Matched bearing pairs for a rotary stage are 72 mm outside and 24 mm wide, but may come up to 0.5 mm narrow, and their top face must always end 26 mm above a housing shoulder; this part, 300 a year, lies between shoulder and pair and makes up the difference. With the shoulder's face as zero, the shoulder and the bearing's outer ring both span diameters 67 to 72 in a 72 mm bore, a nut of 60 mm diameter turns through the middle from 3 mm below to 2 mm above, and a glass encoder disc 68 mm across turns 5 mm below and must stay free of oil flung off by the nut. The clamped joint presses with about 8 kN, and payload and turning parts add 418 N.

A 24 mm pair leaves 2 mm to fill, and a narrow one up to 2.5. So the ring is turned and parted from C45 bar, then ground on both faces to suit the pair that it will carry. A blank turned to 2 mm would leave a narrow pair up to 0.5 mm low, so the program draws the blank 2.7 mm thick: 0.1 mm is ground off the lower face, and 0.1 to 0.6 mm off the upper. The gutter's floor and inner wall are turned 0.1 mm higher than their finished sizes, which are given below.

It is 71.9 mm outside, to drop into the bore. Its upper face bears from 67.6 mm out to the bearing's chamfer at about 71 mm, some 375 mm²: 8,400 / 375 = 22 MPa, which is light for steel.

Inward it reaches to 61 mm, 0.5 mm from the turning nut, and so roofs the disc below. A turned gutter between 62.6 and 67.6 mm, with a floor 0.8 mm thick, catches oil. Its inner wall is 1.5 mm high, which keeps it at least 0.5 mm below the bearing's face and lets oil pass over into the gutter.

The part in build123d (millimetres):

```python
"""Setting ring, as turned; z = 0 is its lower face once ground."""

from build123d import *

LEAD_IN = 0.5  # chamfer on the lower outer edge
RING_PLAY = 0.1  # the ring's play in the bore, on the diameter
BEARING_OD = 72  # also the diameter of the housing's bore
SETTING_T = 2.5  # finished, for the narrowest pair; down to 2 for a 24 mm one
GRIND = 0.1  # left on each face for grinding, at the least
SETTING_ID = 61  # runs close round the nut, and roofs the encoder disc
GUTTER = (62.6, 67.6)  # keeps what oil the nut flings off
GUTTER_FLOOR = 0.8
GUTTER_RIM = 1.5  # height of its inner wall


def half_section(*corners):
    """The face to revolve about z, from corners (diameter, height) or (diameter, height, chamfer)."""
    with BuildSketch() as section:
        Polygon(*[(corner[0] / 2, corner[1]) for corner in corners], align=None)
        for diameter, height, size in (corner for corner in corners if len(corner) == 3):
            chamfer(section.vertices().sort_by_distance((diameter / 2, height, 0))[0], size)
    return Plane.XZ * section.sketch


outer = BEARING_OD - RING_PLAY
top = SETTING_T + GRIND
with BuildPart() as ring:
    revolve(half_section(
        (SETTING_ID, -GRIND), (outer, -GRIND, LEAD_IN + GRIND), (outer, top), (GUTTER[1], top), (GUTTER[1], GUTTER_FLOOR), (GUTTER[0], GUTTER_FLOOR),
        (GUTTER[0], GUTTER_RIM), (SETTING_ID, GUTTER_RIM)), Axis.Z)

result = ring.part
```
